Background: the digging bucket of a hand-pumped toy excavator. Positions are from the bucket's pivot axis, x forward and y up, with widths measured from the arm's middle plane.

- The arm's nose is 7.5 mm thick and ends in a 3.7 mm radius round the pivot. Behind that the nose, 7.4 mm deep, rises at 45° for 11 mm, then runs straight back along the arm. It grips a cross axle, 4.7 mm over the tips and 15.8 mm long, on which the bucket turns.
- At x = 16, y = 0 the bucket must grip a second cross axle of the same section. Two links turn on it, each 3.8 mm thick and 7.4 mm wide, centred 14 mm either side of the middle. Spacers 3.8 mm thick sit at 10 mm.
- The bucket swings through 105°: its x axis goes from 35° above the arm's line to 70° below it, fully curled. The nose must clear it when fully curled.
- It holds 50 g of dry sand, about 30 cm³, and scrapes hard floors.
- Both axles are pushed in by hand from the side.
- One per kit, 20,000 a year.

Links and arm meet the bucket within 16 mm of its middle, so I sink two ears into a 33 mm wide hollow in its back. The shell can then be 72 mm wide and still lie close to the pivot. It encloses roughly 45 cm³.

It is one ABS moulding with 1.6 mm walls. The main core leaves through the slanted mouth. The ears' holes run crosswise, so one side core forms both, reaching them along two grooves in one shoulder. The axles go in the same way.

The ears are 3.8 mm thick with an 8.2 mm slot for the 7.5 mm nose. Behind x = 1 the slot cuts through the back wall, so the nose can pass as the bucket curls; the load then lies below it. At full curl the nose's underside lies 3.7 / cos 25° = 4.08 mm below the pivot and the slot's floor only 4 mm. If the part of the slot that goes through began at x = 0, they would overlap by 0.1 mm and touch about 4° early; from x = 1 it clears the nose by 0.3 mm. The pivot hole is round, and the link hole is a cross that grips.

Seven ribs stiffen the front and end in 7 mm teeth. A bead stiffens the lip.

The part in FreeCAD (millimetres):

```python
"""Bucket."""

import FreeCAD as App
import Part
from FreeCAD import Vector
from math import asin, atan2, cos, degrees, hypot, radians, sin, tan

M = 8
BEAM_W = 7.4
THIN_T = 3.8
HOLE_D = 4.9
GRIP_D, GRIP_ARM = 4.62, 1.82  # a cross hole at its tightest
DRAFT = 0.6
COVE_R = 0.8  # half a wall, in the bucket's inside corners
BUCKET_W, BUCKET_WALL, BUCKET_TEETH, TOOTH_PITCH, TOOTH_L, TOOTH_W = 72, 1.6, 7, 10.6, 7, 6
BUCKET_LIP, BUCKET_CROWN, BUCKET_BROW, BUCKET_HEEL = (-11, -16), (9, 3.8), (24.6, -10), (25.2, -37)
BUCKET_RIB_W, BUCKET_RIB_H, BUCKET_RIBS = 3, 0.6, [TOOTH_PITCH * (k - (BUCKET_TEETH - 1) / 2) for k in range(BUCKET_TEETH)]
BUCKET_RIM_W, BUCKET_RIM_H, BUCKET_STEP, BUCKET_BEAD = 4, 0.5, (3, 13), (2, 4.5)  # the band along the mouth's sides, its step up the front, and the bead along the lip
BUCKET_CHANNEL_W, BUCKET_CHANNEL_END, BUCKET_FORK_W, BUCKET_GROOVE_W, BUCKET_EYES = 33, 20.6, 8.2, 5.4, (0, 2 * M)


def polar(origin, length, angle):
    return origin[0] + length * cos(radians(angle)), origin[1] + length * sin(radians(angle))


def bearing(a, b):
    return degrees(atan2(b[1] - a[1], b[0] - a[0]))


def juts(solid, edge):
    """Whether this edge is an outside corner of the solid, and more than a slight kink."""
    middle = edge.discretize(3)[1]
    faces = [face for face in solid.Faces if any(e.isSame(edge) for e in face.Edges)]
    a, b = (face.normalAt(*face.Surface.parameter(middle)) for face in faces)
    return degrees(a.getAngle(b)) > 35 and not solid.isInside(middle + (a - b) * 0.1, 1e-6, True)


def lean(depth):
    return depth * tan(radians(DRAFT))


def cross(d, arm, z):
    """The outline of a cross with rounded ends, at the height z."""
    r, half = d / 2, degrees(asin(arm / d))
    edges = []
    for turn in (0, 90, 180, 270):
        start, middle, end, following = (Vector(*polar((0, 0), r, turn + a), z) for a in (-half, 0, half, 90 - half))
        corner = Vector(*polar((0, 0), hypot(arm / 2, arm / 2), turn + 45), z)
        edges.append(Part.Arc(start, middle, end).toShape())
        edges += Part.makePolygon([end, corner, following]).Edges
    return Part.Wire(edges)


def socket(depth=M, tight=M):
    """A cross hole from z = 0 down to -depth, which has narrowed to its gripping size at the depth tight."""
    sections = [cross(GRIP_D + 2 * lean(tight + z), GRIP_ARM + 2 * lean(tight + z), z) for z in (0, -depth)]
    return Part.makeLoft(sections, True, True)


def polygon(*points):
    return Part.makePolygon([Vector(*p) for p in points + points[:1]])


def prism(wire, half):
    """The side view in this wire, extruded by half to each side."""
    return Part.Face(wire).translated(Vector(0, 0, -half)).extrude(Vector(0, 0, 2 * half))


def rectangle(x0, z0, x1, z1, y):
    """A level rectangle at the height y."""
    return polygon((x0, y, z0), (x1, y, z0), (x1, y, z1), (x0, y, z1))


def drafted(x0, z0, x1, z1, y0, y1):
    """A block from a rectangle at the height y0 to y1, where the draft has narrowed it."""
    d = lean(abs(y1 - y0))
    return Part.makeLoft([rectangle(x0, z0, x1, z1, y0), rectangle(x0 + d, z0 + d, x1 - d, z1 - d, y1)], True, True)


def bucket_side(inset, drop=0):
    """The bucket's side view, grown inward by inset; drop carries it on past the mouth."""
    lip, heel = (BUCKET_LIP[0] + inset * 1.15, BUCKET_LIP[1]), (BUCKET_HEEL[0] - inset, BUCKET_HEEL[1])
    brow, crown = (BUCKET_BROW[0] - inset, BUCKET_BROW[1]), (BUCKET_CROWN[0], BUCKET_CROWN[1] - inset)
    shoulder = (-2.4 + inset * 0.9, -2 - inset * 0.5)
    below = [(heel[0] + lean(drop), heel[1] - drop), (lip[0] - lean(drop), heel[1] - drop)] if drop else []
    arc = Part.Arc(Vector(*shoulder), Vector(*crown), Vector(*brow)).toShape()
    lines = Part.makePolygon([Vector(*p) for p in [brow, heel, *below, lip, shoulder]])
    return Part.Wire([arc] + lines.Edges)


def bucket_channel(inset):
    """The hollow in the bucket's back, where its ears lie."""
    half = BUCKET_CHANNEL_W / 2 + inset
    channel = drafted(-3 * M, -half, BUCKET_CHANNEL_END + inset, half, M, -M / 2 - inset)
    if not inset:
        channel = channel.makeFillet(COVE_R, [e for e in channel.Edges if abs(e.CenterOfMass.y + M / 2) < 0.01])
    return channel


def bucket_grooves(inset):
    """Two grooves across the right shoulder, along which the side core and the axles reach the ears"""
    grooves = []
    for x in BUCKET_EYES:
        sections = []
        for rise in (0, BUCKET_W / 2):
            r, z = BUCKET_GROOVE_W / 2 + inset + lean(rise), BUCKET_CHANNEL_W / 2 - 2 + rise
            floor = Part.makeCircle(r, Vector(x, 0, z), Vector(0, 0, 1), 185, 355)
            left, right = polar((x, 0), r, 185), polar((x, 0), r, 355)
            walls = Part.makePolygon([Vector(*p, z) for p in (right, polar(right, M, 85), polar(left, M, 95), left)])
            sections.append(Part.Wire([floor] + walls.Edges))
        grooves.append(Part.makeLoft(sections, True, True))
    return Part.makeCompound(grooves)


def bucket_body(inset, drop=0):
    half = BUCKET_W / 2 - inset
    foot = half + lean(drop)
    body = prism(bucket_side(inset, drop), half + 1)
    body = body.common(drafted(-10 * M, -foot, 10 * M, foot, BUCKET_HEEL[1] - drop, BUCKET_HEEL[1] + 10 * M))
    return body.cut(bucket_channel(inset)).cut(bucket_grooves(inset))


def bucket_room():
    """The bucket's inside, rounded where its walls meet."""
    room = bucket_body(BUCKET_WALL, M)
    return room.makeFillet(COVE_R, [edge for edge in room.Edges if juts(room, edge)])


def bucket_crown_ribs():
    """The ribs carry on from the brow over the crown."""
    y = BUCKET_BROW[1]
    ribs = Part.makeCompound([drafted(BUCKET_CROWN[0], z - BUCKET_RIB_W / 2, 4 * M, z + BUCKET_RIB_W / 2, y, y + 2 * M) for z in BUCKET_RIBS])
    ribs = ribs.common(prism(bucket_side(-BUCKET_RIB_H), BUCKET_W))
    return ribs.cut(bucket_channel(0)).cut(bucket_grooves(0))


def bucket_rim():
    """A raised band along each side of the mouth, and a bead along the lip."""
    (x, y), (out, up), slope = BUCKET_HEEL, BUCKET_BEAD, bearing(BUCKET_HEEL, BUCKET_LIP)
    edge = polar(BUCKET_HEEL, BUCKET_RIM_W, slope - 90)
    band = prism(polygon(BUCKET_LIP, BUCKET_HEEL, edge, polar(BUCKET_LIP, BUCKET_RIM_W, slope - 90)), BUCKET_W)
    step = Part.makeBox(BUCKET_STEP[0], BUCKET_STEP[1], 2 * BUCKET_W, Vector(x - BUCKET_STEP[0], y, -BUCKET_W))
    bead = prism(polygon((-out, 0), (up - 1, 0), (up - 1, up), (1 - out, up), (0.1 - out, up - 1)), BUCKET_W)
    bead.translate(Vector(*BUCKET_LIP))
    rim = band.fuse(step).common(prism(bucket_side(0), BUCKET_W)).fuse(bead).removeSplitter()
    half = BUCKET_W / 2 + BUCKET_RIM_H
    return rim.common(drafted(-10 * M, -half, 10 * M, half, y, y + 10 * M))


def bucket_ears():
    """One block on the channel's floor, which the fork's slot parts into two ears."""
    r, floor = BEAM_W / 2, -M / 2 - 1
    back, front = BUCKET_EYES
    base = Part.makePolygon([Vector(*p) for p in (
        (back - r, 0), (-r - 0.1, floor), (BUCKET_CHANNEL_END + 0.5, floor), (BUCKET_CHANNEL_END + 0.5, -M / 2 + 1), (front + r, 0))])
    side = Part.Wire(base.Edges + [
        Part.makeCircle(r, Vector(front, 0, 0), Vector(0, 0, 1), 0, 90),
        Part.makeLine(Vector(front, r, 0), Vector(back, r, 0)),
        Part.makeCircle(r, Vector(back, 0, 0), Vector(0, 0, 1), 90, 180),
    ])
    half = BUCKET_FORK_W / 2 + THIN_T
    return prism(side, M).common(drafted(-10 * M, -half, 10 * M, half, floor, floor + 2 * M))


def bucket_teeth():
    """Seven ribs run down the front and end as teeth."""
    x, y = BUCKET_HEEL
    teeth = []
    for z in BUCKET_RIBS:
        tooth, rib = (
            Part.makeLoft([rectangle(inner, z - width / 2, outer, z + width / 2, height) for height, width, inner, outer in ends], True, True)
            for ends in (
                ((y - TOOTH_L, TOOTH_W - 2.6, x - 0.4, x + 0.6), (y + 1.2, TOOTH_W, x - BUCKET_WALL + 0.1, x + 0.9)),
                ((y + 0.5, 3.6, x - 1, x + 0.9), (BUCKET_BROW[1], BUCKET_RIB_W, BUCKET_BROW[0] - 1, BUCKET_BROW[0] + BUCKET_RIB_H)),
            )
        )
        teeth.append(tooth.fuse(rib))
    return teeth


def bucket_fork():
    """The slot between the ears; from 1 mm ahead of the pivot backward it goes on down, to let the arm's nose pass as the bucket curls."""
    deep, shallow = (
        drafted(-3 * M, -BUCKET_FORK_W / 2, front, BUCKET_FORK_W / 2, M / 2, M / 2 - depth)
        for front, depth in ((1, 3.5 * M), (BUCKET_CHANNEL_END, M))  # from 0, the floor's edge would stop the nose short of full curl
    )
    return deep.fuse(shallow)


def bucket_eyes(reach=2 * M):
    """The pivot's round hole and the links' cross hole, through both ears; they widen toward +z, where their cores draw."""
    pivot = Part.makeCone(HOLE_D / 2, HOLE_D / 2 + lean(reach), reach, Vector(BUCKET_EYES[0], 0, -M))
    link = socket(reach, reach).translated(Vector(BUCKET_EYES[1], 0, reach - M))
    return Part.makeCompound([pivot, link])


def make_bucket():
    bucket = bucket_body(0)
    bucket = bucket.fuse(bucket_crown_ribs())
    bucket = bucket.fuse(bucket_rim())
    bucket = bucket.fuse(bucket_ears()).removeSplitter()
    bucket = bucket.cut(bucket_room())
    bucket = bucket.multiFuse(bucket_teeth()).removeSplitter()
    bucket = bucket.cut(bucket_fork())
    return bucket.cut(bucket_eyes())


result = make_bucket()
Part.show(result)
```
